Behind the rear bearing of a servo motor goes a part that clamps the bearing and carries the encoder. 30,000 are needed a year. Take z = 0 at the rear face of the bearing's outer ring, z to the rear, angles as seen from the rear, mm.

- Bearing: 12 x 28 x 8, up to 0.12 narrower by tolerance, in a bore of 28 H7 that continues to a boss face at z = 1.2. Only the outer ring may be touched.
- Thrust on that ring: 168 N rearward.
- Threads for three M2 screws in the boss at radius 16.5, 90/210/330°.
- A hub 14 across turns in the middle.
- The encoder's carrier stands on a flat at z = 4, centred on the bearing. It is placed by two 2 mm dowels at radius 14.6, 180° and 315°, and held by M2 screws at radius 15, 30/150/270°.
- A cover with a bore of at least 39.2 surrounds it all.

To centre the encoder on the bearing, the plate enters the bearing's own bore. It is a steel washer, stamped in DC01, then turned to leave a pilot 27.98 across and 1.5 long. The remaining 2.5 mm makes the flange, and together they reach z = 4.

The flange stands 0.3 clear of the boss. With a bearing 0.12 too narrow 0.18 is left, so the screws always squeeze the ring and never bottom on the boss. A 24 mm bore leaves a 2 mm wide pilot rim, which presses on the outer ring only and lets the hub turn freely.

The three clamp screws are countersunk, since the carrier needs the rear face flat. Its screw holes are tapped, and the dowel holes reamed to hold the pins. All are made in one jig that sits on the pilot, so the encoder's position follows from the bearing. The flange is 38.6 across, 0.3 clear of the cover all round.

The model, in FreeCAD:

```python
"""Clamp plate. Here z = 0 is the flange's front face, 1.5 behind the rear face of the bearing's outer ring."""

import FreeCAD as App
import Part
from FreeCAD import Vector
from math import cos, radians, sin

SLIP = 0.02
CLEARANCE = {1.6: 1.8, 2: 2.2, 2.5: 2.7, 3: 3.4}
SUNK_HEAD = {2: 4.5, 2.5: 5.6}  # ISO 10642
REAR_BEARING = (12, 28, 8, 17.1, 4.8)
CLAMP_D = 38.6
CLAMP_T = 2.5
CLAMP_R = 16.5
CLAMP_ANGLE = 90
CLAMP_PILOT, CLAMP_BORE = 1.5, 24  # the pilot enters the bearing's own bore and so centres the encoder
POST_R = 15
POST_ANGLE = 30
DOWEL = (2, 20)
DOWEL_R = 14.6
DOWEL_ANGLES = (180, 315)


def polar(r, angle):
    return r * cos(radians(angle)), r * sin(radians(angle))


def circle_of(r, count, first=0):
    return [polar(r, first + 360 * k / count) for k in range(count)]


CLAMP_SCREWS, POSTS = circle_of(CLAMP_R, 3, CLAMP_ANGLE), circle_of(POST_R, 3, POST_ANGLE)
DOWELS = [polar(DOWEL_R, a) for a in DOWEL_ANGLES]


def half_section(points):
    """The (radius, z) section of a turned shape."""
    corners = [Vector(r, 0, z) for r, z in points]
    return Part.Face(Part.makePolygon(corners + corners[:1]))


def to_axis(side):
    """All that lies between a turned contour and the axis."""
    return half_section([*side, (0, side[-1][1]), (0, side[0][1])])


def step_down(d, next_d, z):
    return [(d / 2, z), (next_d / 2, z)]


def through_hole(r, x=0, y=0):
    return Part.makeCylinder(r, CLAMP_PILOT + CLAMP_T + 2, Vector(x, y, -CLAMP_PILOT - 1))


CLAMP_SIDE = [((REAR_BEARING[1] - SLIP) / 2 - 0.2, -CLAMP_PILOT), ((REAR_BEARING[1] - SLIP) / 2, 0.2 - CLAMP_PILOT), *step_down(REAR_BEARING[1] - SLIP, CLAMP_D, 0)]

plate = to_axis([*CLAMP_SIDE, (CLAMP_D / 2, CLAMP_T)]).revolve(Vector(0, 0, 0), Vector(0, 0, 1), 360)
plate = plate.cut(through_hole(CLAMP_BORE / 2))
for x, y in DOWELS:
    plate = plate.cut(through_hole(DOWEL[0] / 2, x, y))
for x, y in CLAMP_SCREWS:
    plate = plate.cut(through_hole(CLEARANCE[2] / 2, x, y))
    # a 90 degree countersink is as deep as its radius
    sink_r = SUNK_HEAD[2] / 2
    plate = plate.cut(Part.makeCone(0, sink_r, sink_r, Vector(x, y, CLAMP_T - sink_r)))
for x, y in POSTS:
    plate = plate.cut(through_hole(2 / 2, x, y))

result = plate.removeSplitter()
Part.show(result)
```
